Requirements for the spindle of an indexing table; z = 0 is the table's underside, sizes in mm.

1. Platter: bore 45 from z = 84 up to a seat at z = 96, then a pocket 73 across to the face at z = 110. Four M6 screws from below enter 7.5 at radius 29.5, 45° off the key's line; two 6 mm dowels enter 8 at radius 30.5, square to it.
2. Bearings, inner rings tight: 6009 (bore 45) at z = 68 to 84, against the platter above; 6007 (bore 35) at z = 10 to 24.
3. Ratchet: bore 38, z = 31 to 59, key 10 × 8 × 22. Its 3 mm oil hole lies at z = 41.5, 155° from the key, and is fed from the table's face.
4. An M35 × 1.5 nut with tab washer clamps 6007, spacer and ratchet upward.
5. Face: centring recess 36 × 5; an 18 hole stays free throughout.
6. Torque 85 N m, with blows. Cutting oil on the face.
7. 300 a year.

Blows and tight ring seats call for a tough steel: 42CrMo4, turned from quenched and tempered bar, then ground on its seats.

The diameters step down from 45 to 38 to 35, so everything goes on from below. The step at z = 59 is the shoulder against which the nut clamps the ratchet. One ground neck of 45.01 serves both the platter's bore and the 6009, and a circlip groove under that bearing holds it against the platter.

The head fills the platter's pocket and has an O-ring groove against cutting oil. Its dowel holes are reamed together with the platter's, because neck and dowels would otherwise fight over the position. The dowels take 85 / (2 × 0.0305) = 1.4 kN each, or 49 MPa in shear.

Oil enters by a ball oiler in the recess. A 5.8 hole at radius 13.5 runs down beside the 18 bore, with 1.6 of wall between them, to a cross hole at z = 41.5.

The model, in FreeCAD:

```python
"""Spindle. Keyway and tab slot face +X."""

import FreeCAD as App
import Part
from FreeCAD import Vector
from math import cos, radians, sin, tan


def polar(radius, angle):
    return Vector(radius * cos(radians(angle)), radius * sin(radians(angle)), 0)


LEAD = 0.5
PRESS, RING_FIT = 0.02, 0.01  # interference on a diameter: of a press fit, and of a bearing's ring (k5, M7)
PUSH = 0.01
PITCH = {4: 0.7, 5: 0.8, 6: 1, 8: 1.25, 10: 1.5}
DOWEL_D = 6
DOWEL_L = 16
UPPER_Z = 68
LOWER_BEARING, LOWER_Z = (35, 62, 14), 10  # 6007-2RS
TABLE_Z = 110
HEAD_D, RECESS_D, RECESS_DEPTH, THROUGH_D = 73, 36, 5, 18
OILER_AT, OILER_D, OILER_H = polar(13.5, 155), 6, 6
CENTRE_BORE = 45
HEAD_T = 14
HEAD_ENGAGED = 7.5
HEAD_SCREWS = [polar(29.5, 45 + 90 * k) for k in range(4)]
HEAD_DOWELS = [polar(30.5, 90 + 180 * k) for k in range(2)]
SPINDLE_END, RATCHET_SEAT_D, RATCHET_SEAT_END = 0.5, 38, 32
SHAFT_CLIP = (42.5, 1.75, 1.85)  # DIN 471 - 45: groove diameter, thickness, groove width
KEY_W, KEY_H, KEY_L, KEY_Z, KEY_DEPTH = 10, 8, 22, 46, 5  # DIN 6885 A
TAB_SLOT_W = 6
TAB_SLOT_DEPTH = 3
OIL_WAY_D, OIL_CROSS_D, OIL_Z = 5.8, 3, 41.5
RATCHET_TOP = 59


def bevelled(corners):
    """The points of a turned section given as (radius, z) or (radius, z, chamfer)."""
    points = []
    for before, here, after in zip(corners[-1:] + corners[:-1], corners, corners[1:] + corners[:1]):
        at = Vector(here[0], 0, here[1])
        if len(here) > 2:
            points += [at + (Vector(o[0], 0, o[1]) - at).normalize() * here[2] for o in (before, after)]
        else:
            points.append(at)
    return points


def turned(corners):
    """The section revolved about Z."""
    points = bevelled(corners)
    face = Part.Face(Part.makePolygon(points + points[:1]))
    return face.revolve(Vector(0, 0, 0), Vector(0, 0, 1), 360)


def ring(inner, outer, z0, z1):
    return [(inner / 2, z0), (outer / 2, z0), (outer / 2, z1), (inner / 2, z1)]


def slot(x, low, high, width):
    """An upright slot cutter from x outwards; low and high are the centres of its round ends."""
    r = width / 2
    outline = [
        Part.LineSegment(Vector(x, -r, high), Vector(x, -r, low)),
        Part.Arc(Vector(x, -r, low), Vector(x, 0, low - r), Vector(x, r, low)),
        Part.LineSegment(Vector(x, r, low), Vector(x, r, high)),
        Part.Arc(Vector(x, r, high), Vector(x, 0, high + r), Vector(x, -r, high)),
    ]
    return Part.Face(Part.Wire([c.toShape() for c in outline])).extrude(Vector(KEY_H, 0, 0))


def blind_hole(d, depth, core=None, core_depth=None, point=140):
    """A hole into -Z with its drill point; a tapped one has a deeper core."""
    core, core_depth = core or d, core_depth or depth
    steps = [(d / 2, -depth), (core / 2, -depth)] if core < d else []
    return turned([(0, 0), (d / 2, 0), *steps, (core / 2, -core_depth), (0, -core_depth - core / 2 * tan(radians(90 - point / 2)))])


def tap_depths(d, engaged):
    """How deep the tap and its drill go for a screw that enters so far."""
    return engaged + 2 * PITCH[d], engaged + 4 * PITCH[d]


def tapped_hole(d, engaged):
    tapped, drilled = tap_depths(d, engaged)
    return blind_hole(d, tapped, d - PITCH[d], drilled)


DOWEL_DRILLED = DOWEL_L / 2 + 2


def from_below(hole, point):
    """The hole turned over to go up from the point."""
    return hole.transformed(App.Placement(point, App.Rotation(Vector(1, 0, 0), 180)).toMatrix())


NECK_D, WAIST_D, TAIL_D = CENTRE_BORE + RING_FIT, RATCHET_SEAT_D + PRESS, LOWER_BEARING[0] + RING_FIT
HEAD_Z, SHAFT_CLIP_Z = TABLE_Z - HEAD_T, UPPER_Z - SHAFT_CLIP[2]
RELIEF_D, RELIEF_Z, RELIEF_W = 32.6, 8, 3  # the thread's run-out
THREAD_D = LOWER_BEARING[0] - PUSH  # the lower bearing slips over it
HEAD_GROOVE_D = 69.8
HEAD_GROOVE_Z = HEAD_Z + 4
HEAD_GROOVE_W = 2.7
SPINDLE_SECTION = [
    (THROUGH_D / 2, SPINDLE_END), (THREAD_D / 2, SPINDLE_END, 1), (THREAD_D / 2, RELIEF_Z), (TAIL_D / 2, RELIEF_Z + RELIEF_W), (TAIL_D / 2, RATCHET_SEAT_END),
    (WAIST_D / 2, RATCHET_SEAT_END, LEAD), (WAIST_D / 2, RATCHET_TOP), (NECK_D / 2, RATCHET_TOP, LEAD),
    (NECK_D / 2, HEAD_Z), ((HEAD_D - 0.2) / 2, HEAD_Z, 1), ((HEAD_D - 0.2) / 2, TABLE_Z, 0.3), (RECESS_D / 2, TABLE_Z, LEAD),
    (RECESS_D / 2, TABLE_Z - RECESS_DEPTH), (THROUGH_D / 2, TABLE_Z - RECESS_DEPTH, LEAD)]
OIL_WAY = Vector(OILER_AT).normalize()
OIL_DEPTH = TABLE_Z - RECESS_DEPTH - OIL_Z + OIL_CROSS_D / 2

spindle = turned(SPINDLE_SECTION)
spindle = spindle.cut(turned(ring(RELIEF_D, HEAD_D, RELIEF_Z, RELIEF_Z + RELIEF_W)))
spindle = spindle.cut(turned(ring(SHAFT_CLIP[0], HEAD_D, SHAFT_CLIP_Z, UPPER_Z)))
spindle = spindle.cut(turned(ring(HEAD_GROOVE_D, HEAD_D, HEAD_GROOVE_Z, HEAD_GROOVE_Z + HEAD_GROOVE_W)))
key_reach = (KEY_L - (KEY_W - PRESS)) / 2
spindle = spindle.cut(slot(RATCHET_SEAT_D / 2 - KEY_DEPTH, KEY_Z - key_reach, KEY_Z + key_reach, KEY_W - PRESS))
spindle = spindle.cut(slot(LOWER_BEARING[0] / 2 - TAB_SLOT_DEPTH, -LOWER_Z, LOWER_Z, TAB_SLOT_W))
for p in HEAD_SCREWS:
    spindle = spindle.cut(from_below(tapped_hole(6, HEAD_ENGAGED), p + Vector(0, 0, HEAD_Z)))
for p in HEAD_DOWELS:
    spindle = spindle.cut(from_below(blind_hole(DOWEL_D, DOWEL_DRILLED, point=118), p + Vector(0, 0, HEAD_Z)))
# oil way from the oiler to the ratchet's oil hole
oil_hole = blind_hole(OILER_D, OILER_H + 1, OIL_WAY_D, OIL_DEPTH)
spindle = spindle.cut(oil_hole.translated(OILER_AT + Vector(0, 0, TABLE_Z - RECESS_DEPTH)))
spindle = spindle.cut(Part.makeCylinder(OIL_CROSS_D / 2, RATCHET_SEAT_D / 2, OILER_AT + Vector(0, 0, OIL_Z), OIL_WAY))

result = spindle.removeSplitter()
Part.show(result)
```
